- Covers the front half of a robot cabinet's tower, from the arm down to a lower shelf.
- Datum: x forward from the arm's axis, y from the centre plane, z up from the floor.
- Arm: its round base, about 192 mm across here, is already bolted down and stands through the top.
- Behind: a fixed sheet ends at x = 0, z = 1,091, with strips under its edge to rest on.
- In front: the shelf's edge at x = 355, z = 968. The shelf, and then the side panels, are fitted after this part.
- Sides: panels with inner faces at y = ±298. Their top edges are level to x = 222, then slope straight to the shelf. M5 screws come through them at (x, z) = (13, 1,078), (201, 1,078) and (328, 975).
- Load: a person leaning on it.
- Splashes of coolant should run off.
- 300 a year.

Since the arm is in place first, the sheet has to slide in from the front. Its rear edge therefore has a half-round cut-out of 102 mm radius, which clears the arm's base by about 6 mm.

One piece of 1.9 mm DC01 makes both the level part and the slope, with a single bend at x = 222, so there is no joint between them for coolant to enter. Flanges 25 mm deep run down both sides. They stiffen the sheet against leaning and give the side panels something to screw to. At the bend they stop 11 mm short on each side, because a flange cannot follow the fold.

The side screws come from outside, where nobody can hold a nut, so the flanges on each side have three 6.4 mm holes for pressed-in M5 nuts. The sheet is laser-cut and bent with the flanges first. The nuts are pressed in next, because the stiffening angle under the slope ends 11 mm from the flanges and would be in the press's way. Then the angle is spot-welded on, and the whole is powder-coated with the nuts' threads plugged.

Bare, the sheet would let coolant in: by the 6 mm gap round the arm, by a slot of about 22 x 4 mm beside the side panel at each end of the bend, by one of about 6 x 4 mm at each end of the slope's lower edge, where the flanges stop short, and by the 0.5 mm seams at the rear sheet and the shelf. So the cut-out gets a push-on edging of nitrile rubber before the sheet slides in. Its lip reaches 8 mm past the sheet's edge, and so presses on the arm. Its lower leg is trimmed to 7 mm over the last 25 mm at each end, because the strips under the rear sheet begin 8 mm from the hole. The rear sheet's designer is asked for the same edging on that sheet's half of the hole. Once the shelf and panels are on, the slots and seams are closed with a bead of non-sag polyurethane sealant, about 8 mm wide, which has to be cut before the sheet can come off again.

The slope's lower edge is free across about 590 mm, and without a stiffener 300 N at its middle would push it in by about 10 mm. So a 25 x 25 x 3 mm steel angle, 570 mm long, is spot-welded every 50 mm across the slope's underside. Its heel is 30 mm up from that edge, and its flat leg points toward it. On a span of 590 mm the angle alone bends by 300 x 590³ / (48 x 210,000 x 8,000) = 0.8 mm. A person leans on the edge, outside the heel, which also tilts the sheet, so the edge gives by about 1.5 mm in all. The other leg stays above z = 966, as the flanges do, to pass over the frame when the sheet slides in.

CAD program (FreeCAD, mm):

```python
"""Top. The flat and the slope, each with a flange on both sides, and an angle welded under the slope's lower edge."""

import math
import FreeCAD as App
import Part
from FreeCAD import Vector

SHEET = 1.9
BEND_R = 2
TOP_Z = 1091
SHELF_Z = 968
TOWER_Y = 298
SLOPE_X = 222
SHELF_X = 355
ARM_HOLE = 204
TOP_FLANGE = 25
EDGE_ANGLE = (25, 3, 570, 30)  # the steel angle's leg, thickness and length, and how far its heel is up from the slope's lower edge
CLINCH_HOLE = 6.4
TOP_SCREWS = [(13, 1078), (201, 1078), (328, 975)]


def offset_path(path, by, normal):
    """The corners of a path, moved to its left as seen against the normal."""
    lefts = [normal.cross((b - a).normalize()) for a, b in zip(path, path[1:])]
    return [p + (a + b) * (by / (1 + a.dot(b))) for p, a, b in zip(path, lefts[:1] + lefts, lefts + lefts[-1:])]


def folded(path, thickness, r, normal):
    """The section of a folded strip: one face follows the path, which turns left at each bend, and the metal lies to its left."""
    faces = [path, offset_path(path, thickness, normal)[::-1]]
    edges = []
    for points, radius, other in zip(faces, (r + thickness, r), faces[::-1]):
        at = points[0]
        for before, here, after in zip(points, points[1:], points[2:]):
            a, b = (here - before).normalize(), (after - here).normalize()
            half_turn = math.acos(a.dot(b)) / 2
            back = radius * math.tan(half_turn)
            start, end = here - a * back, here + b * back
            middle = here + (b - a).normalize() * (radius / math.cos(half_turn) - radius)
            edges.append(Part.LineSegment(at, start).toShape())
            edges.append(Part.Arc(start, middle, end).toShape())
            at = end
        edges.append(Part.LineSegment(at, points[-1]).toShape())
        edges.append(Part.LineSegment(points[-1], other[0]).toShape())
    return Part.Face(Part.Wire(edges))


def flanged(start, way, up, length):
    """A channel with its flanges down, from start along way."""
    path = [start + Vector(0, y, 0) + up * z for y, z in channel]
    return folded(path, SHEET, BEND_R, way).extrude(way * length)


SLOPE = Vector(SHELF_X - 0.5 - SLOPE_X, 0, SHELF_Z - TOP_Z)

half, gap = TOWER_Y - SHEET - BEND_R, 11
channel = [(TOWER_Y, -TOP_FLANGE), (TOWER_Y, 0), (-TOWER_Y, 0), (-TOWER_Y, -TOP_FLANGE)]
down = Vector(SLOPE).normalize()
out = Vector(-down.z, 0, down.x)
leg, wall, length, up = EDGE_ANGLE

path = [Vector(SLOPE_X + SLOPE.x, -half, SHELF_Z), Vector(SLOPE_X, -half, TOP_Z), Vector(0.5, -half, TOP_Z)]
sheet = folded(path, SHEET, BEND_R, Vector(0, -1, 0)).extrude(Vector(0, 2 * half, 0))
flat = flanged(Vector(0.5, 0, TOP_Z), Vector(1, 0, 0), Vector(0, 0, 1), SLOPE_X - gap - 0.5)
slope = flanged(Vector(SLOPE_X, 0, TOP_Z) + down * gap, down, out, SLOPE.Length - gap - 6)

# spot-welded, after the nuts are in and before coating
angle = Part.makeBox(leg, length, wall, Vector(-up, -length / 2, -wall))
angle = angle.fuse(Part.makeBox(wall, length, leg, Vector(-up, -length / 2, -leg))).removeSplitter()
under = Vector(SLOPE_X + SLOPE.x, 0, SHELF_Z) - out * SHEET  # the slope's underside, from its lower edge
angle.Placement = App.Placement(under, App.Rotation(Vector(1, 0, 0), down))

part = sheet.multiFuse([flat, slope, angle]).removeSplitter()

cuts = [
    Part.makeCylinder(ARM_HOLE / 2, 6, Vector(0, 0, TOP_Z - 5)),
    Part.makeBox(SHELF_X - SLOPE_X, 2 * TOWER_Y + 2, SHELF_Z - 2 - 900, Vector(SLOPE_X, -TOWER_Y - 1, 900)),
]
for side in (-1, 1):
    for x, z in TOP_SCREWS:
        cuts.append(Part.makeCylinder(CLINCH_HOLE / 2, SHEET + 2, Vector(x, side * (TOWER_Y + 1), z), Vector(0, -side, 0)))

result = part.cut(cuts).removeSplitter()
Part.show(result)
```
